This is the last housing of a robot arm, between the wrist's turning sensor ring and the tool flange. It also holds two sockets, and houses a small circuit board that hangs from the flange. Measure from its wrist end.
- Sensor ring: a Ø73 rim enters 4 mm. It has six M3 threads on a 65 mm circle, at 0, 45, 135, 180, 225 and 315°, and a Ø2.5 dowel at 270° on 65.7 mm. Its middle must stay reachable over Ø57.
- Tool flange: seats at 53 mm, with a Ø71 spigot 6 mm long, six M3 screws on a 77 mm circle from 30°, and a Ø3 dowel at 0°.
- Two M12 sockets on opposite sides, at 0 and 180°, 30 mm up. Each stands on a 23 mm square plate, its corners rounded to 3 mm, with M2.5 screws 17 mm apart.
- An M3 earth screw inside.

The wrist beside it is Ø87. Loads are 12 N m of tilt from the payload and, in a collision, 70 N m of twist. IP67, 2,000 a year.

The part is round but for two flats, so I turn it from 6061-T6 bar, mill the flats and anodise it. Anodising insulates, so the floor's upper face and all threads are masked first and stay bare: the earth screw's tag and the screws of the flange and the sockets must touch metal. It is Ø87, flush with the wrist.

The upper bore is Ø71 and guides the flange's spigot. That leaves an 8 mm wall, which takes the flange screws. Their threads begin under a plain relief 4.2 mm deep, so that the short M3 screws have some length to stretch and stay tight.

A floor 6 mm thick bolts to the sensor ring, and its Ø57 opening leaves the middle free. The earth screw has its thread in this floor.

Each socket plate sits in a 24 mm square recess with 0.5 mm of play a side. Its corners have a 3.2 mm radius, which a 6 mm cutter can mill. At the middle of the recess 3.5 mm of wall remains, pierced by an 11 mm hole for the wires.

The model, in OpenSCAD:

```openscad
// Tool drum.

$fn = 96;
eps = 0.2;

LEAD_IN = 0.5;
PITCH = 0.5;  // M3
CLEARANCE = 3.4;  // M3
DRILL_ANGLE = 140;
DOWEL_TIGHT = 2.97;
RIM_DOWEL_FREE = 2.6;  // the thinner one suits a torque ring's narrow rim
DOWEL_LENGTH = 8;

// The joint drive's torque ring and the link that it drives
PILOT_GROOVE = 0.8;  // depth, for a 1 mm O-ring
RING_D = 73;
HUB_D = 60;
RING = 10;
RING_T = 6;
LINK_CIRCLE = 65;
LINK_PLATE = 6;
LINK_HOLE = 57;
LINK_ANGLES = [0, 45, 135, 180, 225, 315];
LINK_DOWEL = 270;
// a rim's dowel stands midway between the rim's bore and the floor of its groove
LINK_PIN_CIRCLE = (HUB_D + RING_D) / 2 - PILOT_GROOVE;
MATE = RING - RING_T;

BOARD_SCREW = 2.5;
SOCKET_SCREWS = 17;
SOCKET_WAY = 11;
DRUM_D = 87;
DRUM_BORE = 71;
DRUM_LENGTH = 53;
DRUM_EDGE = 1.5;
DRUM_SOCKET_Z = 30;
DRUM_FLAT = 39;
DRUM_RECESS = 24;
DRUM_RECESS_CORNER = 3.2;
FLANGE_T = 3;
FLANGE_CIRCLE = 77;
FLANGE_ANGLES = [30:60:330];
FLANGE_RELIEF = 4.2;
FLANGE_THREAD = 11;
DRUM_EARTH_AT = [0, 32];
DRUM_FLOOR = MATE + LINK_PLATE;

module polar(d, angles) {
    for (a = angles) rotate(a) translate([d / 2, 0, 0]) children();
}

// A half section [r, z]; a third number breaks that corner.
function chamfered(points) = let (n = len(points)) [
    for (i = [0:n - 1])
        let (
            point = points[i],
            corner = [point[0], point[1]],
            before = points[(i + n - 1) % n],
            after = points[(i + 1) % n]
        )
        each len(point) == 2 ? [corner] : [
            for (other = [before, after])
                let (run = [other[0], other[1]] - corner)
                corner + run * point[2] / norm(run)
        ]
];

// A hole down from z = 0
module hole(d, depth) {
    translate([0, 0, -depth]) cylinder(d = d, h = depth + eps);
}

// A tapped or reamed blind hole, with the drill that goes first
module blind_hole(d, depth, drill_d, drill_depth) {
    rotate_extrude()
        polygon([
            [0, eps], [d / 2, eps], [d / 2, -depth],
            [drill_d / 2, -depth], [drill_d / 2, -drill_depth],
            [0, -drill_depth - drill_d / 2 / tan(DRILL_ANGLE / 2)]
        ]);
}

// A hole through the plate that is screwed to the torque ring
module link_hole(d) {
    translate([0, 0, MATE - eps]) cylinder(d = d, h = LINK_PLATE + 2 * eps);
}

module face_holes() {
    polar(LINK_CIRCLE, LINK_ANGLES) link_hole(CLEARANCE);
    polar(LINK_PIN_CIRCLE, [LINK_DOWEL]) link_hole(RIM_DOWEL_FREE);
}

module drum_profile() {
    polygon(chamfered([
        [RING_D / 2, 0, LEAD_IN],
        [DRUM_D / 2, 0, LEAD_IN],
        [DRUM_D / 2, DRUM_LENGTH, DRUM_EDGE],
        [DRUM_BORE / 2, DRUM_LENGTH, LEAD_IN],
        [DRUM_BORE / 2, DRUM_FLOOR],
        [LINK_HOLE / 2, DRUM_FLOOR, LEAD_IN],
        [LINK_HOLE / 2, MATE],
        [RING_D / 2, MATE]
    ]));
}

module flange_holes() {
    translate([0, 0, DRUM_LENGTH]) {
        polar(FLANGE_CIRCLE, FLANGE_ANGLES) {
            blind_hole(3, FLANGE_THREAD, 3 - PITCH, FLANGE_THREAD + 3 * PITCH);
            hole(CLEARANCE, FLANGE_RELIEF);
        }
        polar(FLANGE_CIRCLE, [0])
            blind_hole(DOWEL_TIGHT, DOWEL_LENGTH - FLANGE_T, 2.8, DOWEL_LENGTH - FLANGE_T + 1);
    }
}

// A flat for a socket, with the socket's way in and its screws
module socket_recess() {
    linear_extrude(10)
        offset(r = DRUM_RECESS_CORNER)
            square(DRUM_RECESS - 2 * DRUM_RECESS_CORNER, center = true);
    hole(SOCKET_WAY, 5.5);
    for (x = [-1, 1], y = [-1, 1])
        translate([x * SOCKET_SCREWS / 2, y * SOCKET_SCREWS / 2, 0]) hole(BOARD_SCREW, 6);
}

difference() {
    rotate_extrude($fn = 240) drum_profile();
    for (side = [1, -1])
        translate([side * DRUM_FLAT, 0, DRUM_SOCKET_Z]) rotate([0, side * 90, 0]) socket_recess();
    face_holes();
    flange_holes();
    translate(DRUM_EARTH_AT) link_hole(3);
}
```
